- Case of a flat-sided brushed motor: holds the front bushing, magnets and end cap, and returns the magnets' flux.
- Datum: outer front face, z rearward along the shaft; magnet poles on x, flats facing ±y.
- Appliance: 13 mm pilot ahead of the face; M3 threads at x ±12.5.
- Front bushing: 11.04 mm outside, z −2.5 to 1.
- Two magnets: outer radius 16.82, 26.4 wide, z 5.5 to 41.5.
- Flux sleeve: 1 mm thick, wraps the can from z 5 to 42.5; notch 2 wide and 2.5 deep in its front edge at +y. Both must fit 42 × 35 mm.
- End cap: meets the rim at z 57; key 1.7 wide at +y; four channels 2.7 wide, 40° from x, floors at z 53.7.
- A drop pulls the cap with 88 N.
- Cooling air passes lengthwise.
- Presses take sheet up to 1.2 mm; 500,000 a year.

The case needs magnetic steel, a closed front and a deep wall, so it is deep drawn from 1 mm DC01 and zinc plated. It is 35.7 mm across and 29 mm over the flats; with the sleeve that makes 37.7 × 31 mm.

- The boss is drawn in one piece with the case. Its 11.0 mm seat grips the bushing by 0.04 mm.
- A 1 mm face holds two M3 pitches. Extruded collars make the threads 2.1 mm long, about four pitches.
- Half dimples, 0.7 mm deep, stop the magnets at z 5.5.
- A pip stops the sleeve in front, and a struck catch holds it behind.
- Four curved vents in the face and four windows behind the magnets let air through.
- Four lugs, 1.6 mm wide, fold into the cap's channels. Each takes 22 N on a lever of about 1.4 mm, roughly 115 MPa.

The model, in CadQuery:

```python
"""Can."""

import math
import cadquery as cq

CAN_D, CAN_FLATS, CAN_L, CAN_T = 35.7, 29, 57, 1
CAN_CORNER, CAN_NOSE = 2.5, 2.2
BOSS_D, BOSS_H, BOSS_EDGE, BOSS_HOLE = 13, 3.5, 1.3, 8  # pilot of the standard 540 motor face
BOSS_ROOT, BOSS_MOUTH = 0.3, 0.5  # the root is coined below the face, which fills out the mouth of the bushing's seat
MOUNT_PITCH, MOUNT_D = 25, 3  # standard 540 motor face: two M3, 25 apart
COLLAR_D, COLLAR_H = MOUNT_D + CAN_T, 1.1  # extruded from pierced holes; each thread is four pitches long
VENT_R, VENT_W, VENT_FROM, VENT_TO, VENT_CORNER = 11.2, 3.8, 17, 65, 1.5
WINDOW_Z = 48.5
SIDE_WINDOW = (11.5, 7, 1.5)  # across, along, corner radius
FLAT_WINDOW = (10.5, 6.5, 1)
KEY_W, KEY_L = 2, 2
STAKE_ANGLE, STAKE_W, STAKE_Z, STAKE_R = 40, 2.4, 53.7, 15.6
LUG_W, LUG_BEND = 1.6, 0.5
LUG_SLIT, LUG_SLIT_L = CAN_T, 2.6  # the slits beside each lug are as wide as the sheet is thick
LAND_ANGLE, LAND_W, LAND_DEPTH = 45, 2.4, 0.2  # coined lands that lead to the stakes
STOP_W, STOP_DEPTH = 4.4, 0.7  # half dimples that stop the magnets
PIP_W, PIP_L, PIP_H = 1.8, 2.8, 0.6  # stands in the sleeve's notch and stops it
CATCH_W, CATCH_L = 3, 1.8  # struck out of the lower flat behind the sleeve, as high as the pip
SLEEVE_Z = 5
SLEEVE_L = 37.5
NOTCH_L = 2.5
MAGNET_Z = 5.5
STAKE_ANGLES, LAND_ANGLES = ((a, 180 - a, 180 + a, -a) for a in (STAKE_ANGLE, LAND_ANGLE))
LUG_Z, LUG_FLAT = STAKE_Z - LUG_BEND, CAN_D / 2 - CAN_T - LUG_BEND - STAKE_R
LUG_L = math.pi / 2 * (LUG_BEND + CAN_T / 2) + LUG_FLAT  # before it is folded
LUG_Y = (CAN_D - CAN_T) / 2 * math.sin(math.radians(STAKE_ANGLE))
OUTWARD = (False, True, False)


def polar(r, angle):
    return (r * math.cos(math.radians(angle)), r * math.sin(math.radians(angle)))


def outline(inset=0.0):
    """The motor's section, a circle with two flats, so far inside the can's outer face."""
    r, y = CAN_D / 2 - inset, CAN_FLATS / 2 - inset
    x = math.sqrt(r**2 - y**2)
    return (
        cq.Workplane("XY", origin=(0, 0, inset))
        .moveTo(-x, -y)
        .lineTo(x, -y)
        .threePointArc((r, 0), (x, y))
        .lineTo(-x, y)
        .threePointArc((-r, 0), (-x, -y))
        .close()
    )


def can_form(inset, length=CAN_L):
    """The drawn cup as a full solid: its outside at inset 0, its inside at inset CAN_T."""
    r, top = BOSS_D / 2 - inset, inset - BOSS_H
    form = (
        outline(inset)
        .extrude(length - inset)
        .edges("|Z")
        .fillet(max(CAN_CORNER - inset, 1))
        .faces("<Z")
        .edges()
        .fillet(CAN_NOSE - inset)
    )
    if not inset:  # the sunk root lets a plate with a plain pilot hole lie on the face
        form = form.cut(cq.Workplane(obj=cq.Solid.makeTorus(r + BOSS_ROOT, BOSS_ROOT)))
    form = form.union(cq.Workplane("XY", origin=(0, 0, top)).circle(r).extrude(BOSS_H))
    if inset:
        form = form.edges(cq.selectors.NearestToPointSelector((0, 0, inset))).fillet(BOSS_MOUTH)
    return form.faces("<Z").edges().fillet(BOSS_EDGE - inset)


def vent():
    """One of the four curved vents in the front face."""
    inner, outer = VENT_R - VENT_W / 2, VENT_R + VENT_W / 2
    middle = (VENT_FROM + VENT_TO) / 2
    return (
        cq.Workplane("XY")
        .moveTo(*polar(inner, VENT_FROM))
        .lineTo(*polar(outer, VENT_FROM))
        .threePointArc(polar(outer, middle), polar(outer, VENT_TO))
        .lineTo(*polar(inner, VENT_TO))
        .threePointArc(polar(inner, middle), polar(inner, VENT_FROM))
        .close()
        .extrude(BOSS_H, both=True)
        .edges("|Z")
        .fillet(VENT_CORNER)
    )


def can_as_drawn():
    """The can as it leaves the press, before its stops are struck and its rim is staked."""
    mounts = cq.Workplane("XY").rarray(MOUNT_PITCH, 1, 2, 1)
    can = (
        can_form(0)
        .cut(can_form(CAN_T, CAN_L + 1))
        .union(mounts.circle(COLLAR_D / 2).extrude(CAN_T + COLLAR_H))
        .cut(vent().mirror("XZ", union=True).mirror("YZ", union=True))
        .cut(cq.Workplane("XY").circle(BOSS_HOLE / 2).extrude(BOSS_H, both=True))
        .cut(
            cq.Workplane("XY")
            .rarray(MOUNT_PITCH, 1, 2, 1)
            .circle(MOUNT_D / 2)
            .extrude(BOSS_H, both=True)
        )
    )
    for plane, along, (across, length, corner) in (("YZ", "|X", SIDE_WINDOW), ("XZ", "|Y", FLAT_WINDOW)):
        can = can.cut(
            cq.Workplane(plane, origin=(0, 0, WINDOW_Z))
            .rect(across, length)
            .extrude(CAN_D, both=True)
            .edges(along)
            .fillet(corner)
        )
    # the cap's key clocks the brushes to the magnets
    can = can.cut(
        cq.Workplane("XY", origin=(0, CAN_FLATS / 2, CAN_L - KEY_L))
        .box(KEY_W, 4 * CAN_T, KEY_L, centered=(True, True, False))
    )
    # notches, cut along the pole axis, trim the lugs to length
    can = can.cut(
        cq.Workplane("XY", origin=(0, 0, LUG_Z + LUG_L))
        .rarray(1, 2 * LUG_Y, 1, 2)
        .rect(CAN_D, STAKE_W)
        .extrude(CAN_L)
    )
    slits = (
        cq.Workplane("YZ", origin=(STAKE_R, 0, LUG_Z + LUG_SLIT_L / 2))
        .rarray(LUG_W + LUG_SLIT, 1, 2, 1)
        .slot2D(LUG_SLIT_L, LUG_SLIT, 90)
        .extrude(4 * CAN_T)
    )
    for angle in STAKE_ANGLES:  # slits free their sides
        can = can.cut(slits.rotate((0, 0, 0), (0, 0, 1), angle))
    return can


def magnet_stop(r):
    """Half a dimple, struck inward from radius r, with its sheared face toward the magnet."""
    ball = (STOP_W**2 / 4 + STOP_DEPTH**2) / (2 * STOP_DEPTH)
    half = cq.Workplane("XY", origin=(r - 2 * STOP_DEPTH, 0, MAGNET_Z - STOP_W)).box(
        2 * STOP_DEPTH + 0.2, 2 * STOP_W, STOP_W, centered=OUTWARD
    )
    return cq.Workplane("XY", origin=(r - STOP_DEPTH + ball, 0, MAGNET_Z)).sphere(ball).intersect(half)


def sleeve_catch(y):
    """A ramp, struck outward from the plane at y, with its sheared face toward the sleeve."""
    z = SLEEVE_Z + SLEEVE_L
    return (
        cq.Workplane("YZ")
        .polyline([(y, z), (y, z + CATCH_L), (y - PIP_H, z)])
        .close()
        .extrude(CATCH_W / 2, both=True)
    )


def folded_lug():
    """A lug of the rim, folded inward over the floor of the cap's channel."""
    inner, outer = LUG_BEND, LUG_BEND + CAN_T
    return (
        cq.Workplane("XZ", origin=(STAKE_R + LUG_FLAT, 0, LUG_Z))
        .moveTo(-LUG_FLAT, inner)
        .lineTo(0, inner)
        .threePointArc(polar(inner, 45), (inner, 0))
        .lineTo(outer, 0)
        .threePointArc(polar(outer, 45), (0, outer))
        .lineTo(-LUG_FLAT, outer)
        .close()
        .extrude(LUG_W / 2, both=True)
    )


can = can_as_drawn()
for angle in (0, 180):
    can = can.union(magnet_stop(CAN_D / 2 - CAN_T).rotate((0, 0, 0), (0, 0, 1), angle))
    can = can.cut(magnet_stop(CAN_D / 2).rotate((0, 0, 0), (0, 0, 1), angle))

pip = (
    cq.Workplane("ZX", origin=(0, CAN_FLATS / 2, SLEEVE_Z + NOTCH_L - PIP_L / 2))
    .slot2D(PIP_L, PIP_W)
    .extrude(PIP_H, taper=15)
)
can = can.union(pip)
can = can.union(sleeve_catch(-CAN_FLATS / 2)).cut(sleeve_catch(CAN_T - CAN_FLATS / 2))

land = cq.Workplane("XY", origin=(CAN_D / 2 - LAND_DEPTH, 0, SLEEVE_Z + SLEEVE_L)).box(
    CAN_T, LAND_W, LUG_Z - CAN_T / 2 - SLEEVE_Z - SLEEVE_L, centered=OUTWARD
)
for angle in LAND_ANGLES:
    can = can.cut(land.rotate((0, 0, 0), (0, 0, 1), angle))

flat_lug = cq.Workplane("XY", origin=(STAKE_R, 0, LUG_Z)).box(
    CAN_D / 2, LUG_W + LUG_SLIT, LUG_L, centered=OUTWARD
)
for angle in STAKE_ANGLES:
    can = can.cut(flat_lug.rotate((0, 0, 0), (0, 0, 1), angle))
    can = can.union(folded_lug().rotate((0, 0, 0), (0, 0, 1), angle))

result = can
```
